The sensor head of a mine robot is an eight-sided box with a screwed lid. Its electronics need keeping dry against splashing water, so the joint needs a seal. We make five heads a year.

The box's mouth is a regular octagon, 208 mm across flats with 10 mm corner radii. Round it runs a recess, 1 mm deep, out to 216 mm across flats with 14 mm radii. The lid is a 2 mm aluminium sheet and lies flat on the rim outside the recess. Eight M4 screws on a 240 mm circle, at the corners, pull it down, about 92 mm apart. They hold in threaded inserts melted into the plastic rim, so the seal must not push hard: 0.2 N per mm of its length at most. The lid comes off for repairs.

The thin lid and the inserts in plastic call for something soft, and rubber would push too hard. I choose closed-cell foam, which seals at low pressure and doesn't soak up water.

It is 1.5 mm thick. When the lid lies on the rim, the 1 mm recess squeezes it by a third, no more, whatever the screws do. At the allowed 0.2 N/mm, a 4 mm width means a foam that pushes with no more than 0.05 N/mm² at that squeeze; this has to be checked on the sheet that is ordered.

The ring fills the recess, 208 mm inside and 216 mm outside, whose outer wall keeps it in place. It is cut by laser as one closed ring without a joint. The screws lie outside it, and water in their holes stays outside too.

CAD program (OpenSCAD, mm):

```openscad
// Lid seal.

$fn = 96;

HEAD_MOUTH = 208;
HEAD_FOAM = 1.5;
LID_SEAL = 4;

eps = 0.01;

module octagon(flats, radius) {
    offset(r = radius)
        offset(delta = -radius)
            rotate(22.5)
                circle(d = flats / cos(22.5), $fn = 8);
}

module lid_rebate() {
    octagon(HEAD_MOUTH + 2 * LID_SEAL, 10 + LID_SEAL);
}

module seal() {
    difference() {
        linear_extrude(HEAD_FOAM)
            lid_rebate();
        translate([0, 0, -eps])
            linear_extrude(HEAD_FOAM + 2 * eps)
                octagon(HEAD_MOUTH, 10);
    }
}

seal();
```
